- Job: shield the upper leg of a robot's cable loop from welding spatter and keep it from swinging outward. The part turns with the robot's turret at up to 214°/s.
- Datum: the turning axis and the turret's flat underside; heights run downward.
- Turret: an annular land from radius 138 to 148 mm. Six M5 threads, 12 mm deep, on a 285 mm circle at 30°, 90° and so on from straight ahead.
- Cable leg inside: reaches radius 134 mm, between 4 and 24 mm down.
- Fixed stop pin outside: its nearest side is at radius 150.5 mm.
- Fixed terminal box below: its top is 34 mm down. Screw heads must clear it too.
- Load: cable pressure and knocks only.
- Needed: 400 a year.

The cable and the stop pin leave a band between radius 134 and 150.5 mm. A 12 mm wall fills it from 136.5 to 148.5 mm, with 2.5 mm free inside and 2 mm outside. A height of 25 mm reaches 1 mm below the cable and stays 9 mm above the box, enough for button heads.

That section is plain flat bar, so I roll 25 × 12 mm aluminium 6063 into a hoop. Its joint goes straight ahead, midway between two screw holes. Turning a ring of 297 mm outside diameter from plate would waste most of the metal.

Six 5.5 mm holes run down the middle of the wall on the 285 mm circle, leaving 3.25 mm of metal on each side. Long screws from below clamp the full height, so no tabs or brackets are needed. Paint protects the ring.

CAD program (build123d, mm):

```python
"""Guard ring.

Z points up from the ring's lower face; the turret's underside is at Z = 25. X points straight ahead.
DISC_BOTTOM and RING_BOTTOM are heights above the floor. The hoop's joint is not drawn.
"""

import math
from typing import NamedTuple
from build123d import *

X, Y, Z, FLAT = Vector(1, 0, 0), Vector(0, 1, 0), Vector(0, 0, 1), Plane.XY
PITCH = {3: 0.5, 4: 0.7, 5: 0.8, 6: 1, 8: 1.25, 10: 1.5, 12: 1.5, 16: 1.5, 20: 1.5, 25: 1.5, 32: 1.5}
CLEAR = {3: 3.4, 4: 4.5, 5: 5.5, 6: 6.6, 8: 9, 10: 11}
DISC_BOTTOM = 202
RING_BOTTOM, RING_OD, RING_WALL = 177, 297, 12


def facing(at, out, x=None):
    """The plane through at whose z points along out."""
    return Plane(Vector(at), x_dir=x or (Y if abs(out.X) > 0.9 else X), z_dir=out)


def polar(r, angle):
    return r * math.cos(math.radians(angle)), r * math.sin(math.radians(angle))


def evenly(count, start=0.0):
    return [start + 360 * k / count for k in range(count)]


def around(plane, pcd, angles, z=0.0):
    return [plane.from_local_coords((*polar(pcd / 2, a), z)) for a in angles]


def rod(plane, d, z0, z1):
    return Solid.make_cylinder(d / 2, abs(z1 - z0), plane.offset(min(z0, z1)))


class Holes(NamedTuple):
    """Like holes: their mouths, the way out of the metal, and "drill", "blind", "flat", "ream", "tap" or "tap through"."""
    at: list
    out: Vector
    d: float
    depth: float
    kind: str = "drill"
    pitch: float = 0
    passage: float = 0  # the depth of the tapping drill, where it runs on as a passage

    @property
    def lead(self):
        return self.pitch or PITCH[self.d]

    @property
    def pilot(self):
        """The drill that goes before the tap or the reamer."""
        return round(self.d - (self.lead if "tap" in self.kind else (0.2 if self.d < 13 else 0.5) * (self.kind == "ream")) + 1e-6, 1)

    @property
    def drilled(self):
        return self.passage or self.depth + {"tap": 3 * self.lead if "tap" in self.kind else 0, "ream": max(2, self.d / 5)}.get(self.kind, 0)


def cut_holes(*groups):
    """Cuts holes into the part being built; a thread is plain, with its drilled run-out below."""
    tools = []
    for g in groups:
        for at in g.at:
            mouth = facing(at, g.out)
            tools.append(rod(mouth, g.d, 0, -g.depth))
            if g.drilled > g.depth:
                tools.append(rod(mouth, g.pilot, -g.depth, -g.drilled))
    add(tools, mode=Mode.SUBTRACT)


RING_PCD, RING_SCREWS = RING_OD - RING_WALL, evenly(6, 30)
RING_HEIGHT = DISC_BOTTOM - RING_BOTTOM
RING_HOLES = Holes(around(FLAT, RING_PCD, RING_SCREWS, RING_HEIGHT), Z, CLEAR[5], RING_HEIGHT)

with BuildPart() as ring:
    with BuildSketch(Plane.XZ):
        with Locations((RING_PCD / 2, RING_HEIGHT / 2)):
            Rectangle(RING_WALL, RING_HEIGHT)
    revolve(axis=Axis.Z)
    cut_holes(RING_HOLES)

result = ring.part
```
